One infrared receiver on a toy drone must hear echoes from all four sides, though it faces straight up. This piece stands over it and brings level light down to it.

Heights are from the underside of the ceiling that the piece is let into. The receiver's board lies 4.7 mm below, and a black rubber boot round the receiver leaves an opening 4.6 mm wide. The boot is squeezed by 0.2 mm between board and ceiling, and holds the piece up. Two plastic half shells close round the piece: a groove, open below, 6.8 mm across and up to 1.0 mm high, then a hole of 5.4 mm that ends in a collar at 2.4 mm. Light arrives above that collar. The box that the drone is sold in allows 15 mm in all.

It should look black, as visible light only disturbs the receiver. One per drone, 100,000 a year.

A mirror would need coating, but plastic can reflect by itself. I use polycarbonate that passes infrared and looks black. Its refractive index is about 1.57, so light that meets the surface from inside at more than 39.6° is reflected completely.

The top has a hollow cone with a half angle of 42°. Level light from any side meets it at 42° or more, past the limit, and turns almost straight down to the receiver. As the cone is round, all directions are served alike. Behind the rounded rim it is about 2 mm deep and 3.8 mm wide.

The column is 5.3 mm across at its foot, tapers by 1° for the mould, and ends 7 mm above the ceiling's underside. So 4.6 mm stand clear of the collar, but only the top 2 mm, level with the cone, catch light for the receiver; level light that enters lower passes straight through. A flange, 6.6 mm across and 1 mm thick, is trapped between the shells' groove and the boot without glue. A recess, 3.2 mm wide and 2 mm deep, faces the receiver. The tool is polished, since a rough cone would scatter the light.

CAD program (FreeCAD, mm):

```python
"""Dome. A light pipe: echoes from all round meet the cone in its top, and are turned down by total reflection. The ceiling's underside, from which the brief counts heights, is at z = 69.2 (DOME_SEAT)."""

import FreeCAD as App
import Part
from FreeCAD import Vector
from math import radians, tan

WALL = 1.2
DRAFT = 1.0
RIB_DRAFT = 0.6
HEAD_Z = (59.7, 70.4, 71.2)
DOME_D = 5.3
DOME_TOP = 76.6
DOME_ROUND = 1.8
DOME_CONE = (2.5, 42)  # depth below DOME_TOP of the cone's point, which is blunted 0.1 higher, and half angle of the hollow, which mirrors level light down to the receiver; the rounding leaves the rim 0.4 below DOME_TOP
DOME_SEAT, DOME_FLANGE, DOME_BORE = HEAD_Z[1] - WALL, (6.6, 1), (3.2, 2)


def peg(a, b, root, tip, d, draft=RIB_DRAFT):
    """A boss, or the core pin of a hole, that has its size at the tip."""
    high = abs(tip - root)
    axis = Vector(0, 0, 1 if tip > root else -1)
    return Part.makeCone(d / 2 + high * tan(radians(draft)), d / 2, high, Vector(a, b, root), axis)


LEAN = tan(radians(DRAFT))

(depth, angle), shoulder = DOME_CONE, DOME_SEAT + DOME_FLANGE[1]
dome = peg(0, 0, shoulder, DOME_TOP, DOME_D - 2 * (DOME_TOP - shoulder) * LEAN, DRAFT)
dome = dome.makeFillet(DOME_ROUND, [e for e in dome.Edges if e.CenterOfMass.z > DOME_TOP - 0.01])
flange = Part.makeCylinder(DOME_FLANGE[0] / 2, DOME_FLANGE[1], Vector(0, 0, DOME_SEAT))
dome = dome.fuse(flange).removeSplitter()
dome = dome.cut(peg(0, 0, DOME_TOP, DOME_TOP - depth + 0.1, 0.2, angle))
dome = dome.cut(peg(0, 0, DOME_SEAT, DOME_SEAT + DOME_BORE[1], DOME_BORE[0]))

result = dome
Part.show(result)
```
